Each home rehabilitation kit for stroke patients includes something to squeeze. A powered glove closes the weak hand round it, and later the patient tries alone.

- The gloved hand closes comfortably round things 35 to 55 mm across.
- The glove's fingers are weak, with about 0.1 N m at a knuckle, so the ball must give way easily and recover by itself.
- Each finger can carry about 0.1 kg at most; the ball should weigh far less.
- It is dropped often, handled daily and wiped clean.
- No small parts that could come off.
- 30,000 a year, at very low cost.

A solid foam ball would soak up dirt, and a sealed hollow one pushes back harder the more it is squeezed. This ball is hollow and open: a 4 mm hole lets the air out, so the hand works only against the wall, and lets it in again as the ball recovers.

It is blow moulded in plasticised PVC, which wipes clean and makes a hollow ball in one shot without a seam to glue. The hole costs nothing, because it is where the blowing neck is trimmed off flush. Its inner edge is rounded by 1 mm.

The diameter is 44 mm, near the middle of what the gloved hand can hold. With a 1.5 mm wall it weighs about 10 g (8.5 cm³ at 1.2 g/cm³). How soft it feels depends on the grade of PVC and has to be tried by hand.

The model, in CadQuery:

```python
"""Ball."""

import cadquery as cq

BALL_D = 44
BALL_WALL = 1.5
BALL_VENT = 4

vent = cq.Workplane("XY").circle(BALL_VENT / 2).extrude(-BALL_D)

result = (
    cq.Workplane("XY")
    .sphere(BALL_D / 2)
    .cut(cq.Workplane("XY").sphere(BALL_D / 2 - BALL_WALL))
    .cut(vent)
    # the vent's inner rim
    .faces("%CYLINDER")
    .edges(">Z")
    .fillet(1)
)
```
